Inside a rack's base, nobody reaching in from the front may touch live parts. This cover goes over them on the inner face of a rear panel. Datum is the middle of the covered area. A power supply, 99 × 82 mm and 30 mm high, is centred at x -55. A mains inlet, 27.5 mm wide, is centred at x 85, with live tabs up to 31 mm high. The 24 V output leaves through a snap-in socket, 21 mm deep, that needs a 12.4 × 8.2 mm opening in 1.5 mm sheet, facing the front. M4 screws come through the panel at x ±121. There is 104 mm of height between floor and shelf, and a cable loop moves from 100 mm in front of the panel. The rack draws 15 W; 120 covers a year.

The cover is a box on two feet, folded from one 304 blank that is laser cut. Steel can be earthed through the panel, and no press tool is needed. All four walls fold down from the roof. They reach past their bends and meet at the corners with gaps of about 0.35 mm. Only the bend reliefs at the top and foot of each corner are wider, at up to about 5 mm, and fingers stay out of those too, so nothing needs welding.

- It stands 75 mm high. That leaves about 43 mm over supply and tabs for the leads, and stays out of the cable loop.
- Over its end walls it measures 98.5 mm, inside the 104 mm available.
- The 20 mm feet have 5.4 mm holes for clinch nuts, so the screws go in from behind.
- The socket's opening is at x 30, between supply and inlet, where its depth meets neither.
- Fourteen slots over the supply let heat out; at 3 mm wide they keep fingers out.

The model, in build123d:

```python
"""Mains shroud, about the middle of the covered area: z = 0 is the panel's inner face, z points to the front and y up.

Only SHROUD_X and SUPPLY_X are measured from elsewhere: the middle of the drawer bay, at x 80 here.
"""

from build123d import *

SHEET, BEND_R = 1.5, 3
MID, CORNER = SHEET / 2, SHEET + BEND_R
LIP_STUB = CORNER + 1
CLINCH_HOLE = 5.4  # for M4 clinch nuts
FLANGE = 20
SHROUD = (220, 88, 75)
SHROUD_X = -80
SUPPLY_X = -135
OUTLET_CUT = (12.4, 8.2)
OUTLET_X = 30
UP = (Align.CENTER, Align.CENTER, Align.MIN)


def row(count, pitch):
    return [(k - (count - 1) / 2) * pitch for k in range(count)]


def feet(cover):
    return [(x, 0) for x in row(2, cover[0] + FLANGE + 2)]


def folded(plane, length, *corners):
    """Sheet folded along its middle line, reaching equally to both sides of the plane."""
    with BuildPart() as section:
        with BuildSketch(plane):
            with BuildLine():
                FilletPolyline(*corners, radius=BEND_R + MID)
            trace(line_width=SHEET)
        extrude(amount=length / 2, both=True)
    return section.part


def hat(cover, hole):
    """A box on two feet, folded down from its roof."""
    width, length, height = cover
    x, y, z = width / 2 - MID, length / 2 + CORNER, height - MID
    with BuildPart() as part:
        add(folded(Plane.XZ, length, (-width / 2 - FLANGE, MID), (-x, MID), (-x, z), (x, z), (x, MID), (width / 2 + FLANGE, MID)))
        add(folded(Plane.YZ, width - 2 * CORNER - 1, (-y, 0.5), (-y, z), (y, z), (y, 0.5)))
        with Locations((-x, 0, height / 2), (x, 0, height / 2)):  # walls and ends reach past their bends and close the corners
            Box(SHEET, 2 * y - SHEET - 0.5, height - 2 * LIP_STUB)
        with Locations((0, -y, 0.5), (0, y, 0.5)):
            Box(2 * x - SHEET - 0.5, SHEET, height - LIP_STUB - 0.5, align=UP)
        with Locations(feet(cover)):
            Hole(hole / 2)
    return part.part


with BuildPart() as shroud:
    add(hat(SHROUD, CLINCH_HOLE))
    with BuildSketch(Plane.XY.offset(SHROUD[2])):
        with Locations((OUTLET_X, 0)):
            Rectangle(*OUTLET_CUT)
        with Locations((SUPPLY_X - SHROUD_X, 0)):
            with GridLocations(10, 50, 7, 2):
                SlotOverall(30, 3, rotation=90)
    extrude(amount=-SHEET, mode=Mode.SUBTRACT)

result = shroud.part
```
